- Clamps a copper contact plate onto a server processor and carries the rest of the cooler. Datum: plate centre; y along the air, front negative; z up from the contact face.
- Plate: its 59 x 73 mm pad (corners R2) comes up through this part to z 7 and must stand slightly proud. Bear on its end ledges, z 4.75, |y| 36.5 to 40.
- Nuts, 9.4 mm flange, on M4 posts at (±28.5, ±50.5): 250 N each.
- Processor carrier: clear |x| < 17 out to |y| 43; peg holes 3 mm at (0, −51), 4 mm at (0, 51).
- Pipe rising in front: clear |x| < 4 to y −45.
- Retainer studs, 2.2 mm: (±30, ±44.5), (±18.4, ±48.3).
- Wire feet pass down at |x| 19.7 to 22.6, from |y| 53.3 outward.
- Rivets, 2.5 mm: (±9, −52).
- Fins overhang at z 20.9, y −54.5 to −11; others, 70 mm wide, stand behind to z 30.
- Solderable; lifted by hand; 50,000 a year.

The load sits 10.5 mm outside the plate's end, so this is a bending part. I use 2 mm S355, stamped in a progressive die and nickel-plated for solder. With 22 mm of floor beside each clip bay, 250 × 10.5 / (22 × 2² / 6) gives 180 MPa, half of yield.

The floor's top lies at z 6.75, so the pad stands 0.25 mm proud. The window leaves 0.2 mm round the pad and so locates it.

Both sides fold up into walls, which carry the bending beside the window, shield the rear fins and give fingers a grip. They stop at z 20 under the overhanging fins and step up to 28 behind them. The inside bend is 3 mm, as S355 cracks in a tighter one.

At 113 mm long, the floor reaches 6 mm past the posts. Notches in its ends let the wire feet swing. The rear right corner is cut back as a mark.

The part in FreeCAD (millimetres):

```python
"""Frame. A steel channel, whose stepped walls stiffen it and shield the fins."""

import math

import FreeCAD as App
import Part
from FreeCAD import Vector

SIDES = (-1, 1)
PAD_W = 59
PAD_L = 73
PAD_R = 2
DECK, PROUD = 7, 0.25  # the pad stands proud of the frame, so that the fins behind, up to z 30, always seat on copper
FRAME_W, FRAME_L, FRAME_T, CORNER_R = 78, 113, 2, 1
FRAME_R = 3  # the walls' feet are rounder, as S355 cracks in a tighter bend
FLOOR, FLOOR_X = DECK - PROUD, FRAME_W / 2 - FRAME_T - FRAME_R
LEDGE = FLOOR - FRAME_T
WALL_LOW, WALL_HIGH, WALL_FROM, WALL_TO = 20, 28, -8.5, 40.5
MARK_WALL, MARK_CHAMFER = 5, 1.5  # the rear right corner is cut back
MARK = [(FLOOR_X, FRAME_L / 2 - MARK_CHAMFER), (FLOOR_X, FRAME_L / 2), (FLOOR_X - MARK_CHAMFER, FRAME_L / 2)]
PAD_PLAY, RELIEF_W, RELIEF_Y = 0.2, 8, -45  # the window locates the pad, and is relieved for the middle pipe
LATCH_X, LATCH_Y = 17, 43  # a bay at each end, where the LGA4189 carrier's four clips hook over the plate's ledge
KEYS = [(3, (0, -51)), (4, (0, 51))]  # unequal holes for the carrier's pegs: it fits one way, and keys the sink in the socket
NUT_X, NUT_Y, POST_HOLE = 28.5, 50.5, 5  # over the four posts of the socket's bolster plate
SEATS = [(sx, sy) for sy in SIDES for sx in SIDES]
RIVET_HOLE = 2.6
RIVETS = [(side * 9, -52) for side in SIDES]
STUDS = [(1.5, -6), (-10.1, -2.2)]
STUD_HOLE = 2.3
NOTCH_X, NOTCH_Y, NOTCH_W, NOTCH_R = -6.4, 2.6, 6.4, 2  # for the foot, in the frame's end


def rounded(corners, placement=App.Placement()):
    """A face from corners (x, y) or (x, y, radius)."""
    points = [placement.multVec(Vector(c[0], c[1], 0)) for c in corners]
    bends = []
    for i, (point, corner) in enumerate(zip(points, corners)):
        if len(corner) == 2:
            bends.append((point,))
            continue
        r = corner[2]
        back = (points[i - 1] - point).normalize()
        ahead = (points[(i + 1) % len(points)] - point).normalize()
        half = back.getAngle(ahead) / 2
        reach = r / math.tan(half)
        middle = point + (back + ahead).normalize() * (r / math.sin(half) - r)
        bends.append((point + back * reach, middle, point + ahead * reach))

    edges = []
    for bend, following in zip(bends, bends[1:] + bends[:1]):
        if len(bend) == 3:
            edges.append(Part.Arc(*bend).toShape())
        edges.append(Part.LineSegment(bend[-1], following[0]).toShape())
    return Part.Face(Part.Wire(edges))


def mirrored(corners):
    """The right half of an outline, and its mirror image."""
    return corners + [(-x, *rest) for x, *rest in reversed(corners)]


def wall_outline(side):
    """A side wall's upper edge, as (y, z, radius) from front to rear."""
    rear = FRAME_L / 2 - (MARK_WALL if side > 0 else 0)
    return [(y, z, CORNER_R) for y, z in [(-FRAME_L / 2, WALL_LOW), (WALL_FROM, WALL_LOW), (WALL_FROM, WALL_HIGH),
                                          (WALL_TO, WALL_HIGH), (WALL_TO, WALL_LOW), (rear, WALL_LOW)]]


def window():
    """Corners of the frame's opening for the pad, with its two latch bays and the middle pipe's relief."""
    x, y = PAD_W / 2 + PAD_PLAY, PAD_L / 2 + PAD_PLAY
    end = [(x, y, PAD_R), (LATCH_X, y, CORNER_R), (LATCH_X, LATCH_Y, PAD_R)]
    return mirrored([(RELIEF_W / 2, RELIEF_Y, CORNER_R), (RELIEF_W, -LATCH_Y, CORNER_R), *[(u, -v, r) for u, v, r in end[::-1]], *end])


def on_seats(*spots):
    """Where points about a nut's axis lie in the frame, at all four seats."""
    return [(sx * (NUT_X + x), sy * (NUT_Y + y)) for sx, sy in SEATS for x, y in spots]


def round_holes():
    """The frame's holes for posts, retainers' studs, rivets and the carrier's pegs, as (diameter, place)."""
    return [*((POST_HOLE, p) for p in on_seats((0, 0))), *((STUD_HOLE, p) for p in on_seats(*STUDS)), *((RIVET_HOLE, p) for p in RIVETS), *KEYS]


upright = App.Placement(Vector(0, FRAME_L / 2, 0), App.Rotation(Vector(1, 0, 0), 90))
channel = rounded(mirrored([(FRAME_W / 2, LEDGE, FRAME_R + FRAME_T), (FRAME_W / 2, WALL_HIGH),
                            (FRAME_W / 2 - FRAME_T, WALL_HIGH), (FRAME_W / 2 - FRAME_T, FLOOR, FRAME_R)]), upright)
frame = channel.extrude(Vector(0, -FRAME_L, 0))

for side in SIDES:
    top = wall_outline(side)
    depth = Vector(side * (FRAME_R + FRAME_T), 0, 0)
    # x and y of the outline run along y and z
    sideways = App.Placement(Vector(side * FLOOR_X, 0, 0), App.Rotation(Vector(1, 1, 1), 120))
    wall = rounded([(top[-1][0], 0), *top[::-1], (top[0][0], 0)], sideways).extrude(depth)
    blank = rounded([(-FRAME_L / 2, 0), (FRAME_L / 2, 0), (FRAME_L / 2, WALL_HIGH), (-FRAME_L / 2, WALL_HIGH)], sideways)
    waste = blank.extrude(depth).cut(wall)
    frame = frame.cut(waste)

up = Vector(0, 0, FLOOR)
opening = rounded(window()).extrude(up)

holes = [rounded(MARK).extrude(up)]
for d, (x, y) in round_holes():
    holes.append(Part.makeCylinder(d / 2, FLOOR, Vector(x, y, 0)))

notches = []
for x, y in on_seats((NOTCH_X, NOTCH_Y + NOTCH_W / 2)):
    corners = [(x + u * NOTCH_W / 2, y + v * NOTCH_W / 2, NOTCH_R) for u, v in [(-1, -1), (1, -1), (1, 1), (-1, 1)]]
    notches.append(rounded(corners).extrude(up))

result = frame.cut([opening, *holes, *notches]).removeSplitter()
Part.show(result)
```
